This piece closes the sloping front of a toy cab and lets the child look in. It sits between two side panels 35 mm apart and 2.5 mm thick, whose front edges lean back by 26 degrees. Measured up the slope from its lower end, each edge has open notches 6 mm wide and 2.5 mm deep at 9.6 and 34.4 mm. Beside each notch, 2.3 mm from either flank, a relief slit 0.3 mm wide and 5 mm deep lets the wood yield. It should lie flush with the edges; down to the notches' depth, the front panel below and the roof above leave the stretch from 0.1 to 43.8 mm free. It carries no share of the load on the roof, only the push of a child's fingers. 20,000 are needed each year, fitted by hand without glue.

With only finger loads, what matters is that the piece goes in easily and looks like a windscreen. I cut it by laser from 2.5 mm plywood, which matches the notch depth and makes it flush.

It is 42.7 mm long in a free stretch of 43.7 mm, so it touches neither the roof nor the front panel and can be pressed in square to the slope. Two tabs a side, 24.8 mm apart, keep it from rocking. Each is 6.1 mm wide in a 6 mm notch, whose flanks yield by 0.05 mm a side towards the relief slits. The 0.3 mm chamfers at the tabs' tips don't lead the piece in, as it is pressed in square to the sheet and the tabs meet the notches at full width. They do nothing else here and can be left out.

The window is a 30 x 18 mm opening with 2 mm corners. It leaves 8.5 mm of wood at each side, where the tabs root, and 6.35 mm at top and bottom. The opening stays unglazed, which saves a second material and a gluing step.

The part in CadQuery (millimetres):

```python
"""Windscreen. The origin is in the middle of its inner face, 22 mm up the slope from the side edges' lower end; X runs along the slope and Z outward."""

import cadquery as cq

PLY = 2.5  # the batch's measured thickness, which every slot follows
GRIP = 0.1  # a tab is this much wider than its slot or notch; the kerf is set for it on a test comb
LEAD_IN = 0.3
FINGER = 6  # plain tab in an edge notch
BODY_WIDTH = 40
INNER_WIDTH = BODY_WIDTH - 2 * PLY
SCREEN_LENGTH = 42.7
SCREEN_TAB_PITCH = 24.8
SCREEN_WINDOW = (30, 18)
CORNER = 2

# Each strip runs across the screen and ends in a tab with chamfered corners at either side
tabs = (
    cq.Workplane("XY")
    .rarray(SCREEN_TAB_PITCH, 1, 2, 1)
    .rect(FINGER + GRIP, BODY_WIDTH)
    .extrude(PLY)
    .edges("|Z")
    .chamfer(LEAD_IN)
)

window = (
    cq.Workplane("XY")
    .rect(*SCREEN_WINDOW)
    .extrude(PLY)
    .edges("|Z")
    .fillet(CORNER)
)

screen = (
    cq.Workplane("XY")
    .rect(SCREEN_LENGTH, INNER_WIDTH)
    .extrude(PLY)
    .union(tabs)
    .cut(window)
)

result = screen
```
